This bracket holds a small steering servo, lying on its side, on the flat chassis of a model car. Datum: chassis surface, midway between the servo's ears, at the plane where the ears bear; x across, y to the rear, z up.

- Ears: M2 screws along y at x = ±14, z = 6.6. The ears bear at y = 0 and need 3.9 mm of thread.
- Servo body: x = ±11.5, underside at z = 1.6, reaching back to y = 14.6. It is lowered in from above.
- Chassis: three M2.5 screws from below at x = -19.9, y = 3.3, 7.8 and 13.1.
- Load: 24 N sideways, either way, at z = 15.1 and y = -9, repeated. A crash may bring 80 N.
- Room: x from -24 to 18, y up to 17.
- Dust and handling; the colour is blue.
- 1,500 a year.

All three chassis screws are at one end, so the far ear hangs on a strip under the servo. Only 1.6 mm is free there. I mill the mount from 6061-T6 flat bar, tap it and anodise it blue.

At the chassis screws the plate thickens to 3 mm, for about six turns of M2.5. A shallow pocket is sunk beside them. The posts are 3.8 mm wide, which leaves 0.9 mm round each M2 thread and 0.6 mm to the servo's body. Their round seats stand 1.4 mm ahead of the base, so the ears touch only two small faces.

The base narrows toward the far post, to a strip 4.6 mm wide. If both posts share the side pull, 24 N bends that strip up and down by about 65 MPa. The pull also acts 9 mm ahead of the ears, which bends the strip sideways by about 19 MPa, so its edge bears about 84 MPa. The 80 N crash makes about 280 MPa, which reaches the alloy's yield, near 275 MPa: the strip as drawn may stay bent. Before the mount is made, the strip must be widened to 6.6 mm, back to y = 8. That brings the crash down to about 190 MPa, which still needs a test.

The part in FreeCAD (millimetres):

```python
"""Mount."""

import FreeCAD as App
import Part
from FreeCAD import Vector

CASE_T = 10
EAR_PITCH = 28
LEAD_IN = 0.1
CORNER_R = 1.6
BASE_T, PAD_T = 1.6, 3  # under the servo, and at the chassis screws
AXIS_Z = BASE_T + CASE_T / 2
PAD_X, PAD_FRONT, PAD_BACK, MOUNT_EDGE = -21.9, 1.4, 14.9, 0.2
PAD_FRONT_R, PAD_BACK_R = 1.7, 1.1
POST_W, POST_DEPTH = 3.8, 6
PAD_TO = (POST_W - EAR_PITCH) / 2
CHASSIS_X = -19.9
CHASSIS_Y = (3.3, 7.8, 13.1)
CHASSIS_SCREW = 2.5
CHASSIS_SINK = 2.8
POCKET_X, POCKET_BACK, POCKET_DEPTH, POCKET_EDGE = (-17.2, -13.6), 13.7, 1.2, 0.3
TAPER_X, TAPER_R = (-6, 6), 4  # the base narrows to the far post
EAR_SCREW = 2
EARS = [(side * EAR_PITCH / 2, 0) for side in (-1, 1)]
UP = Vector(0, 0, 1)


def edges_at(part, z):
    return [e for e in part.Edges if abs(e.CenterOfMass.z - z) < 1e-3]


def round_corners(part, corners, radius):
    """Fillet the upright edges that stand at the given (x, y) corners."""
    edges = [
        e for e in part.Edges
        if any(abs(e.CenterOfMass.x - x) < 1e-3 and abs(e.CenterOfMass.y - y) < 1e-3 for x, y in corners)
    ]
    return part.makeFillet(radius, edges)


def make_base():
    end = (EAR_PITCH + POST_W) / 2
    points = [
        (PAD_TO, PAD_FRONT), (end, PAD_FRONT), (end, POST_DEPTH),
        (TAPER_X[1], POST_DEPTH), (TAPER_X[0], PAD_BACK), (PAD_TO, PAD_BACK),
    ]
    outline = Part.makePolygon([Vector(x, y, 0) for x, y in points + points[:1]])
    base = Part.Face(outline).extrude(UP * BASE_T)
    return round_corners(base, [(TAPER_X[1], POST_DEPTH), (TAPER_X[0], PAD_BACK)], TAPER_R)


def make_pocket():
    x0, x1 = POCKET_X
    y0 = POST_DEPTH + POCKET_EDGE + 0.1
    pocket = Part.makeBox(x1 - x0, POCKET_BACK - y0, POCKET_DEPTH, Vector(x0, y0, PAD_T - POCKET_DEPTH))
    return round_corners(pocket, [(x, y) for x in POCKET_X for y in (y0, POCKET_BACK)], CORNER_R)


def make_pad():
    pad = Part.makeBox(PAD_TO - PAD_X, PAD_BACK - PAD_FRONT, PAD_T, Vector(PAD_X, PAD_FRONT, 0))
    pad = round_corners(pad, [(PAD_X, PAD_FRONT)], PAD_FRONT_R)
    pad = round_corners(pad, [(PAD_X, PAD_BACK)], PAD_BACK_R)
    pad = pad.makeChamfer(MOUNT_EDGE, [e for e in edges_at(pad, PAD_T) if e.CenterOfMass.x < PAD_TO - 0.01])

    pad = pad.cut(make_pocket())
    rim = [
        e for e in edges_at(pad, PAD_T)
        if POCKET_X[0] - 0.01 < e.CenterOfMass.x < POCKET_X[1] + 0.01
        and POST_DEPTH + POCKET_EDGE < e.CenterOfMass.y < POCKET_BACK + 0.01
    ]
    return pad.makeChamfer(POCKET_EDGE, rim)


def make_post(x):
    post = Part.makeBox(POST_W, POST_DEPTH - PAD_FRONT, AXIS_Z, Vector(x - POST_W / 2, PAD_FRONT, 0))
    # the round top runs on to the front as the ear's seat
    top = Part.makeCylinder(POST_W / 2, POST_DEPTH, Vector(x, 0, AXIS_Z), Vector(0, 1, 0))
    return top.fuse(post)


def countersunk_hole(radius, sink_radius, depth, position, direction):
    """A hole with a 90 degree countersink."""
    hole = Part.makeCylinder(radius, depth, position, direction)
    return hole.fuse(Part.makeCone(sink_radius, 0, sink_radius, position, direction))


mount = make_pad().fuse([make_base()] + [make_post(x) for x, _ in EARS]).removeSplitter()

for x, y in EARS:
    mount = mount.cut(countersunk_hole(
        EAR_SCREW / 2, EAR_SCREW / 2 + LEAD_IN, POST_DEPTH + 1, Vector(x, y, AXIS_Z), Vector(0, 1, 0)))
for y in CHASSIS_Y:  # M2.5, to the chassis
    mount = mount.cut(countersunk_hole(
        CHASSIS_SCREW / 2, CHASSIS_SINK / 2, PAD_T + 1, Vector(CHASSIS_X, y, PAD_T), -UP))

result = mount
Part.show(result)
```
